- Front half of a split clamp that holds a milling spindle on a robot's wrist. Two such clamps sit 138 mm apart along the spindle.
- Datum: spindle axis.
- Spindle: smooth round steel body, Ø125, 28 kg. It must be removable forward.
- Rear half: a block 170 mm wide and 38 mm thick, ending 2 mm behind the datum. It has two M8 threads, 22 mm deep, 73 mm either side of the datum.
- Load: the cutter may push with 900 N, 411 mm below the lower clamp. The lower clamp then takes 900 × 549/138 = 3.6 kN, in any direction.
- The wrist carries its weight, so keep it light.
- 120 a year.

The band has to grip before it bottoms. It ends 2 mm in front of the axis, which leaves a 4 mm gap to the rear half, and the screws squeeze the spindle rather than the joint.

Each M8 screw passes a 22 mm ear. An M8 × 45 then spans 26 mm and engages 19 of the 22 mm of thread. Its head is sunk from the front in a Ø15 counterbore, where a key reaches it. At 73 mm off centre, 6 mm of metal remains between screw hole and spindle. Two M8 clamp with far more than 3.6 kN.

Width and thickness follow the rear half, 170 and 38 mm. Over the spindle the band is 17.5 mm thick. The front corners slope away, since they would only add weight.

6061-T6 plate suits a light part. At this number it is milled directly, with the bore and both counterbores.

The part in build123d (millimetres):

```python
"""Clamp band."""

import math
from build123d import *

X = Vector(1, 0, 0)
CUT = Mode.SUBTRACT
CLEAR = {3: 3.4, 4: 4.5, 5: 5.5, 6: 6.6, 8: 9, 10: 11, 12: 13.5, 16: 17.5, 20: 22, 24: 26}  # ISO 273 medium
HEAD = {3: 5.5, 4: 7, 5: 8.5, 6: 10, 8: 13, 10: 16, 12: 18, 16: 24, 20: 30, 24: 36, 30: 46}  # ISO 4762 heads, ISO 4017 flats
SADDLE = (25, 170, 176)
SPINDLE_D = 125
BAND_T = 38
BAND_GAP = 2
BAND_SCREW_Y = 73
BAND_EAR = 22


def grid(xs, ys, zs):
    return [Vector(x, y, z) for x in xs for y in ys for z in zs]


def pair(half, middle=0):
    return middle - half, middle + half


def outline(points):
    """A face through corners (x, y), or (x, y, radius) where they are rounded."""
    corners, edges = [], []
    for before, (x, y, *r), after in zip(points[-1:] + points[:-1], points, points[1:] + points[:1]):
        p = Vector(x, y)
        if r and r[0]:
            a, b = (Vector(*before[:2]) - p).normalized(), (Vector(*after[:2]) - p).normalized()
            half = math.acos(a.dot(b)) / 2
            corners.append((p + a * (r[0] / math.tan(half)), p + (a + b).normalized() * (r[0] / math.sin(half) - r[0]), p + b * (r[0] / math.tan(half))))
        else:
            corners.append((p,))
    for corner, following in zip(corners, corners[1:] + corners[:1]):
        if len(corner) == 3:
            edges.append(Edge.make_three_point_arc(*corner))
        if (following[0] - corner[-1]).length > 1e-6:
            edges.append(Edge.make_line(corner[-1], following[0]))
    face = Face(Wire(edges))
    return face if face.normal_at().Z > 0 else -face


def slab(points, z0, z1, plane=Plane.XY, mode=Mode.ADD):
    """Extrudes an outline from z0 to z1 of a plane."""
    extrude(plane.offset(z0) * outline(points), z1 - z0, dir=plane.z_dir, mode=mode)


def turn(rows, plane=Plane.XY, mode=Mode.ADD):
    """Revolves a half section of (diameter, z, corner radius) about a plane's z."""
    revolve(plane * (Plane.XZ * outline([(d / 2, *rest) for d, *rest in rows])), Axis(plane.origin, plane.z_dir), mode=mode)


def disc(d, z0, z1, plane=Plane.XY, bore=0, lead=0, mode=Mode.ADD):
    """A round or a ring, with a lead-in chamfer at both outer edges."""
    rim = [(d - 2 * lead, z0), (d, z0 + lead), (d, z1 - lead), (d - 2 * lead, z1)] if lead else [(d, z0), (d, z1)]
    turn([(bore, z0), *rim, (bore, z1)], plane, mode)


def sink(points, out, rows):
    """Cuts a stepped hole of (diameter, depth) at each point of a face that looks along out."""
    shape = Solid.revolve(Plane.XZ * outline([(0, -rows[0][1]), *((d / 2, -z) for d, z in rows)] + [(0, -rows[-1][1])] * bool(rows[-1][0])), 360, Axis.Z)
    add([Plane(Vector(p), z_dir=out) * shape for p in points], mode=CUT)


def counterbored(points, out, m, depth, sunk, room=2):
    sink(points, out, [(HEAD[m] + room, 0), (HEAD[m] + room, sunk), (CLEAR[m], sunk), (CLEAR[m], depth)])


a = SADDLE[1] / 2
with BuildPart() as band:
    slab([(BAND_GAP, -a), (36, -a, 12), (80, -36, 50), (80, 36, 50), (36, a, 12), (BAND_GAP, a)], *pair(BAND_T / 2))
    disc(SPINDLE_D, *pair(BAND_T / 2), mode=CUT)
    counterbored(grid([70], pair(BAND_SCREW_Y), [0]), X, 8, 70, 70 - BAND_GAP - BAND_EAR)

result = band.part
```
